A robot's tool flange has a centring recess, 80 H7 and 8 mm deep. The aluminium plate that carries the tool lies on this flange and has an 80 mm bore right through its 12.7 mm thickness. Design the piece that centres one on the other.

Another unit is screwed flat on the plate's far face, so nothing may stand proud there. Six M10 screws clamp the plate, and a separate pin fixes its angle; your part only locates. It is pushed in by hand, and must come out again when the tool is changed. The tool weighs up to 120 kg, and the fitter holds it on a hoist while he finds the seat. Five a year.

Both neighbours have an 80 mm bore, so a plain ring that sits partly in each will centre them; the plate needs no spigot of its own and stays flat stock.

The outside is 79.96 mm. That 0.04 mm of play lets it slide in by hand and puts it about 0.02 mm off each bore's centre, or 0.035 mm if the bore is at the top of H7. The length is 20 mm against 8 + 12.7 = 20.7 mm of depth, so the ring stays 0.7 mm below the plate's far face.

The bore is 70 mm. The 5 mm wall keeps the ring round while it is turned and when a hanging tool knocks against it. C45 resists dents better than the aluminium it enters.

It is turned from tube in two chuckings, with no holes or shoulders, so it can't go in the wrong way round.

Both outer edges have a chamfer of 1 mm x 45° as a lead-in, so the plate finds the ring from about 1 mm off centre. Sharp edges, with only 0.04 mm of play, catch at the bore's mouth and score the aluminium while the tool hangs on the hoist. The chamfers leave 7 mm of full diameter in the flange and 11 mm in the plate. The bore's edges are only deburred; the ring is the same both ways round.

CAD program (CadQuery, mm):

```python
"""Centring ring."""

import cadquery as cq

PILOT_PLAY = 0.04
FLANGE_BORE = (80, 8)
LEAD = 1  # lead-in chamfer of both outer edges; the bore's edges are only deburred

CENTRING_RING = (FLANGE_BORE[0] - PILOT_PLAY, 70, 20)  # between the tool flange and the head plate


def make_sleeve(outside, bore, length):
    return (
        cq.Workplane("XY")
        .circle(outside / 2)
        .extrude(length)
        .faces("<Z or >Z")
        .edges()
        .chamfer(LEAD)
        .cut(cq.Workplane("XY").circle(bore / 2).extrude(length))
    )


result = make_sleeve(*CENTRING_RING)
```
